Inside a small robot's head, something has to carry the camera and the face mask on the tilt servo. That is this part; we need 300 a year.

Measure from the middle of the tilt axis: x sideways, y back, z up. The servo's front side is flat at y = −12 out to x = ±12.4, with M2 threads at x = ±5, z = −7 and 26. The camera board is 25 mm square and centred on x = 0, z = 3. It has M2 clearance holes on a 21 mm square, and its back must stand at y = −18. A socket on its back, 2 mm high, lies over the lower servo threads. The mask has two 5 mm posts ending at y = −13.5, at x = ±16.8, z = 12, and is held by 2.2 mm tapping screws from behind.

The neck's cheeks stand at x = ±18.5 to ±20.5 and reach 11 mm in front of the axis and above it. The head tilts 32° down and 98° up between them. The camera weighs 12 g. A fall on the face pushes the mask against this part.

All three neighbours meet in parallel planes, so a flat plate is enough: 1.5 mm 5052, laser-cut, with no bend. It lies on the servo at y = −12, and its front face is then at −13.5, where the mask's posts end. The posts stand beside the servo, not in front of it, so a blow on the mask bends the plate's ears over 16.8 − 12.4 = 4.4 mm. About 12 mm of plate resists at the servo's edge: 12 × 1.5² / 6 = 4.5 mm³, which at the 193 MPa yield of 5052-H32 carries 870 N mm, or about 200 N on each ear. A blow of more than about 400 N on the mask leaves them bent.

The camera's back has to stand 4.5 mm in front of the plate. Four 3.2 mm holes take self-clinching M2 standoffs 6 mm long, the plate's 1.5 mm included. The 1.6 mm heads of the lower servo screws fit under the board's socket with 0.9 mm to spare, so the plate is screwed on before the camera.

The outline follows the holes. It is 28 mm wide behind the camera and 18 mm at the upper servo screws. Two ears reach x = ±19.5 for the mask. They start at z = 9, 15 mm from the tilt axis, so they pass outside the neck's 11 mm ends as the head tilts.

CAD program (CadQuery, mm):

```python
"""Head plate. Lies on the tilt servo's side and carries camera and mask."""

import cadquery as cq

T = 1.5
M2_FREE = 2.4
CLINCH_POST = 3.2
ARM_W = 24
ARM_TAIL = 33
ARM_SIDE_Z, ARM_SIDE_ROWS = 5, (7, -19, -26)  # M2 threads in the servo's side: x is 5 to either side, z is minus the row; the plate uses the first and last rows
LENS_Z = 3
CAMERA_PITCH = 21
MASK_SCREW = (16.8, 12)

CAMERA_SCREWS = [(u * CAMERA_PITCH / 2, LENS_Z + v * CAMERA_PITCH / 2) for u in (-1, 1) for v in (-1, 1)]

x, z = MASK_SCREW
ear_z = z - 5  # the inner corners below the mask's ears
half = [(14, -11), (14, ear_z), (x + 2.7, z - 3), (x + 2.7, z + 3), (9, 22), (9, ARM_TAIL - 2)]
outline = half + [(-u, v) for u, v in reversed(half)]
servo_screws = [(s * ARM_SIDE_Z, -ARM_SIDE_ROWS[k]) for s in (-1, 1) for k in (0, 2)]

result = (
    cq.Workplane("XZ", origin=(0, -ARM_W / 2 - T, 0))
    .polyline(outline)
    .close()
    .extrude(-T)
    .edges("|Y")
    .filter(lambda e: abs(e.Center().z - ear_z) > 0.01)
    .fillet(2)
    .edges("|Y")
    .filter(lambda e: abs(e.Center().z - ear_z) < 0.01)
    .fillet(1)
    .pushPoints([*servo_screws, (-x, z), (x, z)])
    .hole(M2_FREE)
    .pushPoints(CAMERA_SCREWS)
    .hole(CLINCH_POST)
)
```
